The output gear of a strain wave reducer is an internally toothed ring. Heights are from its seat on the bearing's inner ring, positive to the front.

- Mating gear: held still, 240 teeth from -1.8 to 4.2 mm, tip circle 51.2 mm. Teeth are 0.3 mm thick at 51 mm, with convex flanks of 0.6 mm radius leaning 23°. A two-lobed cam moves its tips 0.21 mm out on one axis and in on the other; the flanks rise by at most 0.20 mm. Ratio: 121.
- Inner ring: 54 mm bore, 69 mm outside; centre within 0.01 mm. An O-ring lies in its seat.
- Link: seats at 4.5 mm and locates on 69 mm h6.
- On 61.4 mm: twelve M3 link bolts pass through from 15°; four M3 x 5 cap screws from 0° must stay below the face.

Peak torque is 61 N m. Make 3,000 a year.

A ratio of 121 with the mating gear held needs 242 teeth, two more than its 240. I use tempered 42CrMo4 tube, turned and drilled. The bore has no shoulder, so all the gaps can be broached straight through. Pilot, seat and output faces are then ground with the ring held by its teeth, which keeps them concentric.

The tip circle is 51.12 mm, so lifted teeth engage 0.25 mm deep, and on the other axis tips pass 0.17 mm clear. The 51.8 mm root circle leaves 0.09 mm over the lifted tips. Gaps are 0.3 mm wide at the contact circle, for no backlash at nominal size.

A 53.99 mm pilot, 3.5 mm long, centres the ring and carries the teeth past the mating gear's rear end. The wall outside the tooth roots is 1.1 mm there.

Counterbores 3.1 mm deep sink the 3 mm screw heads and leave 1.4 mm under them, so 3.6 mm of screw reaches the inner ring.

CAD program (build123d, mm):

```python
"""Circular spline.

The solid's z = 0 is the pilot's rear end, 3.5 mm behind the seat. Names that end in _Z are heights above
the rear face of the mating gear's flange, which lies 14.5 mm behind the seat.
"""

from math import asin, cos, degrees, radians, sin
from build123d import *

FLANGE_T = 3
OUTPUT_Z = 19
SPIGOT_D = 69  # h6
RECESS_DEPTH = 2.7
EDGE = 0.3
BOLTS, BOLT_START = 12, 15
INNER_PCD, INNER_HOLE_D = 61.4, 3.2  # the host's M3 bolts pass the circular spline and screw into the inner ring
HOLE_EDGE = 0.1
SCREWS = 4
COUNTERBORE_D, COUNTERBORE_DEPTH = 6, 3.1
MODULE = 0.21
RING_TEETH = 242
WAVE = MODULE  # over the balls the toothed rim stands out by this on the major axis, and in on the minor axis
FLEX_PITCH_D, TOOTH_T, PRESSURE_ANGLE, FLANK_R = 51, 0.3, 23, 0.6
FLEX_TIP_D = 51.2
ENGAGEMENT, TIP_ROOM = 0.25, 0.09  # on the major axis; on the minor one the tips clear each other
RING_TIP_D = FLEX_TIP_D + 2 * (WAVE - ENGAGEMENT)
RING_BLANK_D = RING_TIP_D - 0.1  # the bore that leads the broach
RING_ROOT_D = FLEX_TIP_D + 2 * (WAVE + TIP_ROOM)
FLEX_H = 18.7
WEB_EDGE_T = FLANGE_T - RECESS_DEPTH
WEB_Z = FLANGE_T - WEB_EDGE_T / 2
CROWN = 0.05
PILOT_PLAY = 0.01
INNER_Z, INNER_H, INNER_BORE_D = 3.6, 10.9, 54
SEAM_Z = INNER_Z + INNER_H
SPLINE_PILOT_H = 3.5  # ground, centres it in the inner ring
SPLINE_Z = SEAM_Z - SPLINE_PILOT_H
SPLINE_H = OUTPUT_Z - SPLINE_Z
WAVE_W = 5.2
WAVE_Z = FLEX_H - WAVE_W
BALL_Z = WAVE_Z + WAVE_W / 2
LIFT = WAVE * (FLEX_H - WEB_Z) / (BALL_Z - WEB_Z) - CROWN  # the most that a crowned flank rises on the major axis
ON_AXIS = (Align.CENTER, Align.CENTER, Align.MIN)


def polar(r, angle):
    return r * cos(radians(angle)), r * sin(radians(angle))


def flank_fall(rise):
    """How far a flank has fallen back into its tooth, this far from the pitch circle toward its tip."""
    lean = radians(PRESSURE_ANGLE)
    return FLANK_R * (cos(lean) - cos(asin(sin(lean) + rise / FLANK_R)))


def ring_gap(start=0):
    """The circular spline's gap about the angle start, with a flat root: it takes a flexspline tooth that the wave has lifted."""
    tip, pitch, root = RING_TIP_D / 2, FLEX_PITCH_D / 2 + LIFT, RING_ROOT_D / 2
    flank = [(r, degrees((TOOTH_T / 2 + flank_fall(pitch - r)) / r)) for r in (tip, pitch, root)]
    points = [polar(r, start + a) for r, a in (*((r, -a) for r, a in flank), *reversed(flank))]
    return [points[0:3], points[2:4], points[3:6]]


def ring_teeth():
    """The circular spline's bore, with a gap on +X."""
    gaps = [ring_gap(360 * k / RING_TEETH) for k in range(RING_TEETH)]
    return [run for gap, following in zip(gaps, gaps[1:] + gaps[:1]) for run in (*gap, [gap[-1][-1], following[0][0]])]


def outlined(runs):
    """The face inside a closed chain of lines (two points) and arcs (three)."""
    with BuildSketch(mode=Mode.PRIVATE) as section:
        with BuildLine():
            add([Edge.make_three_point_arc(*run) if len(run) == 3 else Edge.make_line(*run) for run in runs])
        make_face()
    return section.sketch


def circles(part, *places):
    """The circular edges about Z at the given (diameter, height)."""
    return [e for e in part.edges().filter_by(GeomType.CIRCLE) for d, z in places if abs(e.radius - d / 2) < 1e-4 and (e.arc_center - Vector(0, 0, z)).length < 1e-4]


pilot_d = INNER_BORE_D - PILOT_PLAY
with BuildPart() as spline:
    Cylinder(pilot_d / 2, SPLINE_PILOT_H, align=ON_AXIS)
    with Locations((0, 0, SPLINE_PILOT_H)):
        Cylinder(SPIGOT_D / 2, SPLINE_H - SPLINE_PILOT_H, align=ON_AXIS)
    Hole(RING_BLANK_D / 2)
    chamfer(circles(spline, (pilot_d, 0), (RING_BLANK_D, 0), (SPIGOT_D, SPLINE_PILOT_H), (SPIGOT_D, SPLINE_H)), EDGE)
    with Locations((0, 0, SPLINE_H)):
        with PolarLocations(INNER_PCD / 2, BOLTS, BOLT_START):
            CounterSinkHole(INNER_HOLE_D / 2, INNER_HOLE_D / 2 + HOLE_EDGE, counter_sink_angle=90)
        with PolarLocations(INNER_PCD / 2, SCREWS):
            CounterBoreHole(INNER_HOLE_D / 2, COUNTERBORE_D / 2, COUNTERBORE_DEPTH)
    extrude(outlined(ring_teeth()), amount=SPLINE_H, dir=(0, 0, 1), mode=Mode.SUBTRACT)

result = spline.part
```
